- Clamps the front rubber blade of a curved floor squeegee to its beam.
- Datum: centre of the beam's arc, and the floor.
- The beam's front face has radius 565 on its hollow side. It runs over ±44° and 11 mm straight beyond each end, from 20 to 55 above the floor, where a top plate begins.
- Blade: 3 mm rubber, 54 high, held at its mid-height so it can be turned over. It bends by 4 mm at work.
- The beam has M4 threads at height 27, at 0, ±21° and ±42°.
- Mechanics change blades with a hand key.
- Dirty water and detergent.
- 200 a year.

With screws about 206 mm apart, rubber alone would gape between them, so the clamp must spread their force over the whole curve. A continuous strip of 2 mm stainless 304 does that in the wet. It is laser cut flat with its holes, then rolled.

Its outer face has radius 562, the beam's 565 less the blade. The ends follow the beam's short straights, so the clamp holds right to the blade's tips.

The lower edge is at 20, level with the beam's. The blade is then gripped between two equal edges and bends at the same line whichever way it is turned. The strip is 30 high and stops 5 mm under the top plate. Its five 4.5 mm holes sit 7 mm above the lower edge, close to where the blade bends.

The part in CadQuery (millimetres):

```python
"""Front band. The centre of the beam's arc lies at x = -118, y = 0, and the floor at z = 0."""

import math
import cadquery as cq

TAPPED_T = 4
THIN_T = 2
BEAM_X = 462
BEAM_R = 580
BEAM_ANGLE = 44
BEAM_Z = 55
BEAM_GAP = 22
BEAM_CENTRE, BEAM_FLAT, BLADE_T = BEAM_X - BEAM_R, 11, 3
BLADE_H, BEAM_EDGE_Z, BAND_H, BAND_ANGLES = BEAM_Z - 1, 20, 30, (-42, -21, 0, 21, 42)
BAND_Z = BLADE_H / 2


def sin(degrees):
    return math.sin(math.radians(degrees))


def cos(degrees):
    return math.cos(math.radians(degrees))


def polar(r, degrees, centre=(0, 0)):
    return centre[0] + r * cos(degrees), centre[1] + r * sin(degrees)


BEAM_IN = BEAM_R - BEAM_GAP / 2 - TAPPED_T


def beam_point(r, angle):
    return polar(r, angle, (BEAM_CENTRE, 0))


def beam_tip(r, side=1):
    x, y = polar(BEAM_FLAT, BEAM_ANGLE + 90, beam_point(r, BEAM_ANGLE))
    return x, side * y


def on_beam(r, angle, z):
    return cq.Plane(origin=(*beam_point(r, angle), z), xDir=(0, 0, 1), normal=(cos(angle), sin(angle), 0))


r = BEAM_IN - BLADE_T
t = THIN_T
hole = 4.5

strip = (
    cq.Workplane("XY", origin=(0, 0, BEAM_EDGE_Z))
    .moveTo(*beam_tip(r, -1))
    .lineTo(*beam_point(r, -BEAM_ANGLE))
    .threePointArc(beam_point(r, 0), beam_point(r, BEAM_ANGLE))
    .lineTo(*beam_tip(r))
    .lineTo(*beam_tip(r - t))
    .lineTo(*beam_point(r - t, BEAM_ANGLE))
    .threePointArc(beam_point(r - t, 0), beam_point(r - t, -BEAM_ANGLE))
    .lineTo(*beam_tip(r - t, -1))
    .close()
    .extrude(BAND_H)
)
for angle in BAND_ANGLES:
    strip = strip.cut(cq.Workplane(on_beam(r, angle, BAND_Z)).circle(hole / 2).extrude(6, both=True))

result = strip
```
